This is the lower half of the housing round a drone's motor mount. The datum is where the rotor's axis crosses the arm's axis; x points outward, z up.

- It meets the upper shell at z = 26. There the rim is an arc of radius 84 that runs back to a tail at x = -134, 47 either side.
- The upper shell's screw posts end at z = 36, at (38, ±60) and (-38, ±58), for 2.9 × 13 tapping screws.
- The arm tube, 50 in diameter, leaves through the tail.
- The motor mount's underside is at z = -30. The spray stalk's flange bolts up to it through this part, with four M3 on a 46 circle at 45°.
- An 8 mm hose at x = 21 and a lead at x = -5.5 pass down.
- Cooling air and rain must get out.
- Sprayed with pesticide and hosed daily. 1,600 a year.

A thin closed shape with posts and openings, needed 1,600 times a year, suits injection moulding. Glass-filled PA6 keeps a 2.2 mm wall stiff.

The shell narrows from the rim down to its floor, so it draws straight out of the mould. The floor's inside lies at z = -30, against the motor mount. The stalk's M3 screws therefore clamp 2.2 mm of plastic between two firm parts, and the spray head doesn't hang from the shell.

Four hollow wells rise from the sloping side, just outside the floor, to the upper shell's posts. They are open from outside and widen downward, so the mould forms them without slides and the screwdriver reaches the short screws.

One slot, 36 × 14 mm, passes both hose and lead. Two slots of 50 × 6 mm under the tail let out air and water. The tail has a notch with 0.6 mm round the lower half of the tube. It is open to the rim, so the shell fits from below with the arm in place; beside the tube's upper half this leaves two open corners of about 180 mm² each.

The model, in CadQuery:

```python
"""Pod bottom."""

import math
import cadquery as cq


def sin(degrees):
    return math.sin(math.radians(degrees))


def cos(degrees):
    return math.cos(math.radians(degrees))


def around(radius, count, first=0):
    return [(radius * cos(first + k * 360 / count), radius * sin(first + k * 360 / count)) for k in range(count)]


CLEAR = {3: 3.4, 4: 4.5, 5: 5.5, 6: 6.6}
TUBE_D = 50
CAP_Z = -30
HOSE_SLOT = (10, 36, 14)
POD_WALL = 2.2
POD_SPLIT = 26
POD_BOTTOM_ROWS = [(CAP_Z - POD_WALL, 58, 124, 39), (-24, 66, 127, 43), (8, 81, 133, 46.5), (POD_SPLIT, 84, 134, 47)]
POD_DRAINS, POD_DRAIN = [(-74, y) for y in (-28, 28)], (50, 6)  # let out cooling air and rain
POD_BOSSES = [(x, s * y) for x, y in ((38, 60), (-38, 58)) for s in (1, -1)]
POD_BOSS_Z, NOTCH_X = 36, (140, 116)
SOCKET_SCREWS = around(23, 4, 45)
Z = cq.Vector(0, 0, 1)


def pad(at, way, d, length, d_end=None):
    """A round boss from a point along a way; tapered if d_end is given."""
    if d_end:
        solid = cq.Solid.makeCone(d / 2, d_end / 2, length, cq.Vector(*at), way)
    else:
        solid = cq.Solid.makeCylinder(d / 2, length, cq.Vector(*at), way)
    return cq.Workplane(obj=solid)


def pod_plan(z, radius, tail, half):
    """The pod's teardrop outline at one height."""
    turn = math.degrees(math.atan2(half, -tail) - math.acos(radius / math.hypot(tail, half)))
    touch = (radius * cos(turn), radius * sin(turn))
    plan = (
        cq.Workplane("XY", origin=(0, 0, z))
        .moveTo(touch[0], -touch[1])
        .threePointArc((radius, 0), touch)
        .lineTo(-tail, half)
        .lineTo(-tail, -half)
        .close()
    )
    return plan.val().fillet2D(half - 30, plan.vertices("<X").vals())


def pod_form(rows, inset):
    """A loft through rows that run from the parting to the closed end; with inset, the room inside, open at the parting."""
    way = math.copysign(1, rows[-1][0] - rows[0][0])
    slopes = [math.atan2(a[1] - b[1], abs(b[0] - a[0])) for a, b in zip(rows, rows[1:])]
    slopes = [slopes[0], *slopes, math.pi / 2]
    plans = []
    for k, (z, radius, tail, half) in enumerate(rows):
        mean, reach = (slopes[k] + slopes[k + 1]) / 2, inset / math.cos((slopes[k + 1] - slopes[k]) / 2)
        drop = reach * math.sin(mean) if k else 0
        plans.append(pod_plan(z - way * drop, radius - reach * math.cos(mean), tail - inset, half - inset))
    return cq.Workplane(obj=cq.Solid.makeLoft(plans, True))


def pod_bottom_form(inset=0):
    return pod_form(POD_BOTTOM_ROWS[::-1], inset)


def tube_notch():
    """Room for the arm tube in the pod's tail, open to the parting."""
    low, high = TUBE_D / 2 + 0.6, TUBE_D / 2 + 1.4
    length = NOTCH_X[0] - NOTCH_X[1]
    return (
        cq.Workplane("YZ", origin=(-NOTCH_X[0], 0, 0))
        .circle(low)
        .extrude(length)
        .polyline([(low, 0), (high, POD_SPLIT + 2), (-high, POD_SPLIT + 2), (-low, 0)])
        .close()
        .extrude(length)
    )


floor = POD_BOTTOM_ROWS[0][0]
bottom = pod_bottom_form().cut(pod_bottom_form(POD_WALL))

well_room = pod_bottom_form(POD_WALL / 2)
for x, y in POD_BOSSES:
    well = pad((x, y, POD_SPLIT), -Z, 10.2, POD_SPLIT - floor, 11.4).intersect(well_room)
    well = well.union(pad((x, y, POD_SPLIT), Z, 10.2, POD_BOSS_Z - POD_SPLIT, 10))
    bottom = bottom.union(well)
for x, y in POD_BOSSES:
    bottom = bottom.cut(pad((x, y, POD_BOSS_Z - POD_WALL), -Z, 6.2, POD_BOSS_Z - floor, 7.6))
    bottom = bottom.cut(pad((x, y, POD_BOSS_Z), -Z, 3.2, 3))

bottom = bottom.cut(tube_notch())

floor_holes = (
    cq.Workplane("XY", origin=(0, 0, floor))
    .pushPoints([(HOSE_SLOT[0], 0)])
    .slot2D(*HOSE_SLOT[1:])
    .pushPoints(SOCKET_SCREWS)
    .circle(CLEAR[3] / 2)
    .pushPoints(POD_DRAINS)
    .slot2D(*POD_DRAIN)
    .extrude(POD_WALL)
)
bottom = bottom.cut(floor_holes)

result = bottom
```
